Six upright copper bars, each 40 wide and 6 thick, stand in one plane inside a transformer and must be gripped from front and back. You are designing the piece for one side; the same piece serves the other.

From the middle of the row, the bars' centres are at -300, -232.5, -77.5, 0, 77.5 and 300 mm. Two M10 studs pass through the row at -150 and +150, square to its plane. They are welded to the frame behind and already carry a nut and washer when your piece arrives, and it can only come from above. Nuts then squeeze the pair onto the bars.

The bars work at 400 V. In a short circuit they carry about 30 kA at the peak, and neighbours of different phases, 77.5 apart, push each other with up to 2.3 kN per metre. Hot oil surrounds everything. Make 600 a year.

A straight insulating batten across all six bars ties them together, so that their fault forces meet in one piece. Densified wood is stiff, insulates and stands hot oil.

The outermost bars end 320 mm from the middle, so the batten is 680 mm long and covers them with 20 mm to spare at each end. It is 40 high and 12 thick. The outer face is flat. The inner one has recesses for the bars, all of one depth, because the bars share one plane and one thickness.

Round holes would have to be threaded over studs from the front, which the way in from above rules out. Two slots, 11 mm wide, are routed up from the lower edge to mid-height instead. The batten drops over the studs and rests on them, with 14.5 mm of wood left above each slot.

Two flat faces don't hold the bars safely in a short circuit. The push runs along the row, where they hold by friction alone. The stud at 150 stands between bar edges at 97.5 and 280, so 0.3 kN on its nut bends the 14.5 x 12 mm of wood at the slot with 11 N m, or 32 MPa, and hot wood should bear little more. At a friction coefficient of 0.2, the two faces then hold 0.12 kN, but the bars at 0 and 77.5 stand side by side for 85 mm and push with 0.2 kN.

So one face has recesses 46 mm wide and 2.9 mm deep over the full height, centred at 0, ±77.5, ±232.5 and ±300. The 3 mm to spare on each side lets a bar stand a little off its place. Their shoulders stop the bars: even on a single one, 40 x 2.9 mm, 0.2 kN presses with only 1.7 MPa. The two battens meet at the studs after 0.2 mm of squeeze. Each bends by 0.1 mm for that. At the stud at -150, where the bar edges are only 115 mm apart, this takes 8 N m in wood of 15 GPa, or 23 MPa at the slot, and any further force on the nuts passes straight from batten to batten. The row of recesses is symmetrical, so the same piece still serves both sides.

The recesses make the clamped pair 5.8 mm thinner than flat faces would. The frame's designer is therefore asked to set the nut and washer already on each stud 2.9 mm further out, with the washer's face 12.1 mm behind the middle of the bars.

The model, in build123d:

```python
"""LV cleat. Two of them grip the six copper bars; the slots drop over the studs.
Drawn lying flat: x runs along the row from its middle, y is up, and z runs along the studs, toward the bars."""

from build123d import *

CLEAR = {4: 4.5, 5: 5.5, 8: 9, 10: 11, 12: 13.5, 16: 17.5, 20: 21}
LIMB_PITCH = 300
LV_PITCH = 155
TIE_X = LIMB_PITCH / 2
CLEAT_L = 680
CLEAT_H = 40
CLEAT_T = 12
RECESS_W = 46  # a bar's 40, and 3 to spare on each side
RECESS_DEPTH = 2.9  # two of them take a bar 6 thick, with 0.2 of squeeze

with BuildPart() as piece:
    with BuildSketch():
        Rectangle(CLEAT_L, CLEAT_H)
        with Locations((0, -CLEAT_H / 2)), GridLocations(2 * TIE_X, 0, 2, 1):
            SlotCenterToCenter(CLEAT_H, CLEAR[10], rotation=90, mode=Mode.SUBTRACT)
    extrude(amount=CLEAT_T / 2, both=True)
    with BuildSketch(Plane.XY.offset(CLEAT_T / 2)):  # recesses, whose shoulders stop the bars in a short circuit
        with GridLocations(LIMB_PITCH, 0, 3, 1):
            Rectangle(RECESS_W, CLEAT_H)
        with GridLocations(LV_PITCH, 0, 4, 1):  # one stays empty, so that the same piece serves both sides
            Rectangle(RECESS_W, CLEAT_H)
    extrude(amount=-RECESS_DEPTH, mode=Mode.SUBTRACT)

result = piece.part
```
